Wall between the cup carrier's space and the machinery bay of an ice cream kiosk. Positions are x from the cabinet's middle and z from the floor, in mm.

- Frame behind it: posts 40 wide centred at x ±503.5, floor rail's top at z 180, and horizontal rails at z 722 and 778.
- A deck's underside lies above it at z 1087, on a rail of the frame that stands behind the wall from z 1047 to 1087.
- The carrier's track bolts through it into the rails at z 722 and 778: M6 at x −293, −78 and 137.
- Cable bundles pass at (−430, 940), (345, 940) and (400, 940), in grommets for 40 mm holes.
- A 22 mm key switch with an anti-turn nib sits at (−440, 1010).
- 4.2 mm tapping screws hold a drip hood at x −370, −55 and 260, z 870, and a cable clip at (−46, 580).
- Load: the track's pull goes into the rails; the wall only gets clamped.
- Drips and wiping. 200 a year.

Since the rails behind take the carrier's load, this wall needs only to be flat and closed. A 1.5 mm steel sheet does that, and still gives the tapping screws a thread in 3.2 mm holes.

It is one flat laser-cut blank, 1,007 mm wide and 905 mm high. The sides end on the posts' centre lines, which leaves 20 mm of post on each side for the weld. The lower edge stands on the floor rail's level at z 180. The upper edge stops at 1085, 2 mm below the deck, so the deck can rest on its own rails.

Six 6.6 mm holes pass the track's M6 screws. The key switch gets a 22.5 mm hole with a 3.2 mm notch for its nib. All openings come from the same laser cut, so track, switch and cables are placed without marking out. The sheet is welded in and coated with the frame.

The model, in CadQuery:

```python
"""Bulkhead, drawn lying flat: x from the cabinet's middle, y is the height above the floor (z in the brief), and the face at z = 1.5 looks toward the cup carrier."""

import cadquery as cq

WIDTH = 1050
FLOOR = 50
CORNER = 90
SKIN = 1.5
SIDE = WIDTH / 2
CLEAR = {3: 3.4, 4: 4.5, 5: 5.5, 6: 6.6, 8: 9}  # clearance holes by thread
TUBE = 40
POST_X = SIDE - SKIN - TUBE / 2
FRAME_LOW = FLOOR + CORNER
BASE_Z = FRAME_LOW + TUBE
DECK_Z = 1090
DECK_T = 3
WALL_CLIP = (-46, 580)
KEY_AT, KEY_HOLE = (-440, 1010), 22.5  # service key switch in the bulkhead
GROMMET_HOLE = 40
WALL_GROMMETS = ((-430, 940), (400, 940), (345, 940))  # x and height above the floor
HATCH_X = 185  # centre of screen and pickup arch
BUFFER = (24, 14, 20)  # polyurethane stop ring: outside, bore, length
X_OVER = 5
X_AXIS_Z = 750
RAIL_OFF = 50
RETAINER_T = 2
NUT_L = 28
NUT_FLANGE = 10
NUT_HOME = RETAINER_T + BUFFER[2] + NUT_FLANGE + NUT_L / 2
SADDLE_OFF = 14
TRACK_BOLTS, TRACK_BOLT_OFF = (110, 325, 540), 28
Z_SCREW_X = HATCH_X + RAIL_OFF / 2
X_START = Z_SCREW_X - SADDLE_OFF + NUT_HOME + X_OVER
HOOD_Z = 850
HOOD_BOLTS = (-370, -55, 260)

wall = (
    cq.Workplane("XY", origin=(0, BASE_Z, 0))
    .box(2 * POST_X, DECK_Z - DECK_T - 2 - BASE_Z, SKIN, centered=(True, False, False))
    .faces(">Z")
    .workplane(origin=(0, 0, 0))
    .pushPoints([(X_START - s, X_AXIS_Z + u) for s in TRACK_BOLTS for u in (-TRACK_BOLT_OFF, TRACK_BOLT_OFF)])
    .hole(CLEAR[6])
    .pushPoints(WALL_GROMMETS)
    .hole(GROMMET_HOLE)
    .pushPoints([(x, HOOD_Z + 20) for x in HOOD_BOLTS] + [WALL_CLIP])
    .hole(3.2)
    .pushPoints([KEY_AT])
    .hole(KEY_HOLE)
    .pushPoints([(KEY_AT[0], KEY_AT[1] + 13 / 2)])
    .rect(2 * 1.6, 13)
    .cutThruAll()  # notch of a 22 mm panel switch
)

result = wall
```
